Design the slide of a ball screw module. Datum: beam underside and centre line; y = 0 at the slide's middle, plus toward the motor.

It rides on two guide blocks, 27 mm wide and 45.4 mm long, at x = ±25, y = -1.5, tops at z = 33, each with M3 threads on 20 x 20 mm. The screw's axis is at z = 45. Its nut has a 28 mm body, 39 mm long behind two 3 mm thick ears with M4 holes 36 mm apart, and a lube hole 20.5 mm behind the ears. Nut and guides may disagree in height by 0.1 mm.

The tool or next axis sits at z = 61 on four M5, 60 x 40 mm. A sensor flag takes two M3, 30 mm apart about y = -1.5, z = 54, on either side, flush with the 80 mm wide beam.

Stops stand 160 mm apart on the shortest module, for 100 mm of stroke. Thrust is 500 N; a block can see 1.1 kN. 600 a year.

The slide is one block of milled 6061-T6, 80 x 49 x 35 mm. At 49 mm it covers the guide blocks and leaves 111 mm between the stops.

The guide blocks sit in channels 7 mm deep and 27.2 mm wide. One lies against its channel's inner flank and sets the direction; the other has 0.1 mm a side to settle. Their screws go in from the top through deep counterbores, with 2 mm of metal under the heads. Four share the worst load, about 275 N each.

The nut is sunk from the motor side, with its ears in a pocket 5.5 mm deep. Its bore is 28.3 mm, so the nut can shift 0.15 mm a side on its ears and take up the height error before it is tightened. Only 1.85 mm of wall remains above the bore, the price of the low tool face. The nut also covers the four inner guide screws, so it goes in after them.

A 4 mm way from an M6 thread in the left side brings grease to the lube hole.

The part in CadQuery (millimetres):

```python
"""Carriage. In the module's frame, about its own middle; the nut goes in from +y."""

import math
import cadquery as cq

WIDTH = 80
AXIS_Z = 45  # ball screw above the base's underside
EDGE = 0.4  # broken edges
PITCH = {3: 0.5, 4: 0.7, 5: 0.8, 6: 1}
CLEAR = {3: 3.4, 4: 4.5, 5: 5.5, 6: 6.6}
CBORE = {3: 6, 4: 8, 5: 9.5, 6: 11}
BASE_H = 20
RAIL_X = 25
GUIDE_W = 27
GUIDE_H = 13
GUIDE_HOLES = 20
NUT_D = 28
EAR_X = 18
CARRIAGE_L, CARRIAGE_TOP, CARRIAGE_BOTTOM = 49, 61, 26
GUIDE_TOP = BASE_H + GUIDE_H
CHANNEL_PLAY = 0.1
CHANNEL_W, CHANNEL_XS = GUIDE_W + 2 * CHANNEL_PLAY, (-RAIL_X, RAIL_X + CHANNEL_PLAY)  # the right block lies against its channel's inner flank, the left one floats
GUIDE_SHIFT = -1.5  # the blocks end 0.3 inside the face that looks away from the motor
GUIDE_SCREW_SEAT = GUIDE_TOP + 2  # the nut covers the four inner screws; with its own two undone, it is run out along the ball screw to free them
TOOL_HOLES, TOOL_THREAD = (60, 40), 13  # four M5 for the tool or the next axis
SIDE_HOLES, SIDE_HOLE_Z, SIDE_THREAD = 30, 54, 5.5  # two M3 a side for the home flag
NUT_SEAT, NUT_BORE_L, NUT_WINDOW, NUT_LEAD_IN = 5.5, 45.5, 22, 0.3
NUT_FLOAT = 0.15  # a side: the nut slides on its ears into the line of the screw's two bearings, and is tightened there
NUT_BORE = NUT_D + 2 * NUT_FLOAT
EAR_POCKET_R, EAR_THREAD = 4.5, 6.1
GREASE_WAY, GREASE_THREAD = 4, 7  # from a nipple in the left side, between the guide screws, to the nut's lube hole


def grid(across, along, x=0, y=0):
    return [(x + i * across / 2, y + j * along / 2) for i, j in ((-1, -1), (1, -1), (1, 1), (-1, 1))]


GUIDE_SCREWS = [p for x in (-RAIL_X, RAIL_X) for p in grid(GUIDE_HOLES, GUIDE_HOLES, x, GUIDE_SHIFT)]
SIDE_HOLE_YS = (GUIDE_SHIFT - SIDE_HOLES / 2, GUIDE_SHIFT + SIDE_HOLES / 2)
GREASE_PORT = cq.Plane(origin=(-WIDTH / 2, GUIDE_SHIFT, AXIS_Z), xDir=(0, 1, 0), normal=(-1, 0, 0))


def tap_drill_depth(size, thread):
    return thread + 1.5 * PITCH[size] + 0.05


def tapped_hole(size, thread):
    """A blind tapped hole, down from z = 0, with the tap drill's run-out and point."""
    core, deep = (size - PITCH[size]) / 2, tap_drill_depth(size, thread)
    return (
        cq.Workplane("XZ")
        .polyline([(0, 0), (0, -deep - core / math.tan(math.radians(59))), (core, -deep), (core, -thread), (size / 2, -thread), (size / 2, 0)])
        .close()
        .revolve(360, (0, 0, 0), (0, 1, 0))
        .val()
    )


motor_face = cq.Plane(origin=(0, CARRIAGE_L / 2, AXIS_Z), xDir=(1, 0, 0), normal=(0, 1, 0))
top = cq.Workplane("XY", origin=(0, 0, CARRIAGE_TOP))

carriage = (
    cq.Workplane("XY", origin=(0, 0, CARRIAGE_BOTTOM))
    .rect(WIDTH, CARRIAGE_L)
    .extrude(CARRIAGE_TOP - CARRIAGE_BOTTOM)
    .faces(">Z")
    .edges()
    .chamfer(EDGE)
)
channels = (
    cq.Workplane("XY", origin=(0, 0, GUIDE_TOP))
    .pushPoints([(x, 0) for x in CHANNEL_XS])
    .rect(CHANNEL_W, CARRIAGE_L)
    .extrude(-GUIDE_H)
)
carriage = carriage.cut(channels)

ear_pocket = cq.Workplane(motor_face).slot2D(2 * EAR_X + 2 * EAR_POCKET_R, 2 * EAR_POCKET_R).extrude(-NUT_SEAT)
lead_in = cq.Solid.makeCone(NUT_BORE / 2 + NUT_LEAD_IN, NUT_BORE / 2, NUT_LEAD_IN, pnt=motor_face.origin, dir=cq.Vector(0, -1, 0))
ear_holes = (
    cq.Workplane(motor_face)
    .workplane(offset=-NUT_SEAT)
    .pushPoints([(-EAR_X, 0), (EAR_X, 0)])
    .eachpoint(tapped_hole(4, EAR_THREAD), True)
)
carriage = (
    carriage.cut(ear_pocket)
    .copyWorkplane(cq.Workplane(motor_face))
    .cboreHole(NUT_WINDOW, NUT_BORE, NUT_BORE_L)
    .cut(cq.Workplane(obj=lead_in))
    .cut(ear_holes)
)

carriage = (
    carriage.copyWorkplane(top)
    .pushPoints(GUIDE_SCREWS)
    .cboreHole(CLEAR[3], CBORE[3], CARRIAGE_TOP - GUIDE_SCREW_SEAT)
    .cut(top.pushPoints(grid(*TOOL_HOLES)).eachpoint(tapped_hole(5, TOOL_THREAD), True))
)

for side in (-1, 1):
    side_face = cq.Plane(origin=(side * WIDTH / 2, 0, SIDE_HOLE_Z), xDir=(0, 1, 0), normal=(side, 0, 0))
    carriage = carriage.cut(
        cq.Workplane(side_face).pushPoints([(y, 0) for y in SIDE_HOLE_YS]).eachpoint(tapped_hole(3, SIDE_THREAD), True)
    )

carriage = (
    carriage.cut(cq.Workplane(GREASE_PORT).eachpoint(tapped_hole(6, GREASE_THREAD), True))
    .copyWorkplane(cq.Workplane(GREASE_PORT))
    .hole(GREASE_WAY, WIDTH / 2)
)

result = carriage
```
